Design the piston rod of a 40 mm bore air cylinder. All positions run from the rod's inner end.

- The piston's socket is 16 mm across and 7 mm deep. An M8x30 bolt comes through its 15.9 mm floor into the rod.
- An O-ring, 13 x 1.5, seals rod to socket.
- The rod runs in a 16 mm lined bush and a seal whose lips are 15.5 mm across when free. The seal goes on over the outer end.
- With the piston fully back, the cover's nose face is at 157.6 mm, and the rod's tip must stand 30 mm beyond it.
- The tip takes M12x1.25 clevises and a lock nut on 21 mm of thread. A spanner must hold the rod while they are tightened.
- Force: 1,257 N push, 1,056 N pull, up to 3.4 kN when the piston stops hard; no side load.
- Filtered air, no oiling. 30,000 a year.

A sliding seal without oiling needs a hard, smooth surface, so the rod is C45 steel, turned, ground to 15.92 mm and given 20 microns of hard chrome. It is 187.6 mm long.

The inner end is tapped M8, 17 mm deep; the bolt enters 14.1 mm. Halfway down the socket a 13.6 mm groove squeezes the O-ring by 0.3 mm and leaves 2.8 mm of steel outside the M8 thread.

At the outer end, behind the M12 thread, four flats 14 mm across take the spanner. Their edges could cut the seal, so they sit on a neck turned to 15.5 mm, the free size of the lips, with a 30 degree lead at the shoulder. The neck is 6.5 mm long and ends 1 mm outside the nose with the piston back.

The thinnest section is the 10.3 mm thread relief: 3,400 N / 83 mm² = 41 MPa.

The model, in CadQuery:

```python
"""Rod. The inner end is at z = 0."""

import math
import cadquery as cq

STROKE = 100  # +1.0/0
TRAVEL = STROKE + 0.1  # bumper to bumper; at 10 bar the two bumpers give 0.8 more
BODY_L = 92 + STROKE  # shoulder to shoulder
COVER_L = 22
EDGE = 0.5  # broken edges and lead-ins
LEAD_ANGLE = 20  # lead-in wherever a seal or the bush passes
NOSE_L = 16
STUB_L = 27
PIVOT_FROM_END = 12
PIVOT_FROM_SHOULDER = STUB_L - PIVOT_FROM_END
DRILL_POINT = 118
SPIGOT_L = 11
LEAD_SLOPE = math.tan(math.radians(LEAD_ANGLE))
COVER_END = COVER_L + SPIGOT_L
BUMPER_PROUD = 1.5
ROD_SIZE = 16
ROD_D = ROD_SIZE - 0.08  # as ground: f8 with 20 microns of chrome
ROD_OUT = 30  # tip to nose face, retracted
ROD_THREAD_D = 12  # M12x1.25
ROD_THREAD_L = 21
ROD_END_L = 22.5  # tip to shoulder
ROD_RELIEF_D = 10.3
ROD_CHAMFER = 1
SHOULDER_LEAD = ROD_CHAMFER / math.tan(math.radians(30))
ROD_NECK_D = 15.5  # keeps the flats' edges off the seal as the rod goes in
ROD_NECK_L = 6.5
ROD_FLATS = 14
ROD_FLAT_L = 5.5
ORING_GROOVE_D = 13.6
ORING_GROOVE_W = 2
ORING_AT = 3.5  # from the rod's inner end
BOLT_D = 8  # ISO 4762 M8, tightened to 10 N m with threadlocker
BOLT_DRILL = 6.8
BOLT_TAP_L = 17
BOLT_DRILL_L = 21
PISTON_L = BODY_L - TRAVEL - 2 * (COVER_END + BUMPER_PROUD)
PISTON_SOCKET_L = 7  # takes the rod's end
EXTENDED = 4
REAR_X = PIVOT_FROM_SHOULDER
FRONT_X = REAR_X + BODY_L
NOSE_X = FRONT_X + NOSE_L
TIP_X = NOSE_X + ROD_OUT + EXTENDED
PISTON_X = REAR_X + COVER_END + BUMPER_PROUD + EXTENDED
ROD_X = PISTON_X + PISTON_L - PISTON_SOCKET_L
ROD_L = TIP_X - ROD_X
ROD_SHOULDER = ROD_L - ROD_END_L


def half_section(*corners):
    """A sketch to revolve about z, from (radius, z) corners."""
    return cq.Workplane("XZ").polyline(corners).close()


def band(inner_d, outer_d, start, width):
    """The half section of a plain ring or groove."""
    return half_section((inner_d / 2, start), (outer_d / 2, start), (outer_d / 2, start + width), (inner_d / 2, start + width))


def drill_point(d):
    return d / 2 / math.tan(math.radians(DRILL_POINT / 2))


neck, flat_end = ROD_SHOULDER - ROD_NECK_L, ROD_SHOULDER - ROD_FLAT_L
rod = (
    half_section((0, 0), (ROD_D / 2, 0), (ROD_D / 2, neck - (ROD_D - ROD_NECK_D) / 2 / LEAD_SLOPE), (ROD_NECK_D / 2, neck),
                 (ROD_NECK_D / 2, ROD_SHOULDER - SHOULDER_LEAD), (ROD_NECK_D / 2 - ROD_CHAMFER, ROD_SHOULDER),
                 (ROD_THREAD_D / 2, ROD_SHOULDER), (ROD_THREAD_D / 2, ROD_L), (0, ROD_L))
    .revolve(360, (0, 0, 0), (0, 1, 0))
    .faces(">Z").edges().chamfer(ROD_CHAMFER)
    .faces("<Z").edges().chamfer(EDGE)
)

# Thread relief and O-ring groove
rod = rod.cut(band(ROD_RELIEF_D, ROD_SIZE, ROD_SHOULDER, ROD_END_L - ROD_THREAD_L).revolve(360, (0, 0, 0), (0, 1, 0)))
rod = rod.cut(band(ORING_GROOVE_D, ROD_SIZE, ORING_AT - ORING_GROOVE_W / 2, ORING_GROOVE_W).revolve(360, (0, 0, 0), (0, 1, 0)))

# Four spanner flats that run out at 45 degrees
flat = (
    cq.Workplane("XZ")
    .polyline([(ROD_FLATS / 2, ROD_SHOULDER), (ROD_FLATS / 2, flat_end),
               (ROD_SIZE / 2, flat_end - (ROD_SIZE - ROD_FLATS) / 2), (ROD_SIZE / 2, ROD_SHOULDER)])
    .close()
    .extrude(ROD_SIZE / 2, both=True)
)
for angle in (0, 90, 180, 270):
    rod = rod.cut(flat.rotate((0, 0, 0), (0, 0, 1), angle))

# Tapped hole for the piston bolt
rod = rod.cut(
    half_section((0, 0), (BOLT_D / 2 + EDGE, 0), (BOLT_D / 2, EDGE), (BOLT_D / 2, BOLT_TAP_L), (BOLT_DRILL / 2, BOLT_TAP_L),
                 (BOLT_DRILL / 2, BOLT_DRILL_L), (0, BOLT_DRILL_L + drill_point(BOLT_DRILL)))
    .revolve(360, (0, 0, 0), (0, 1, 0))
)

result = rod
```
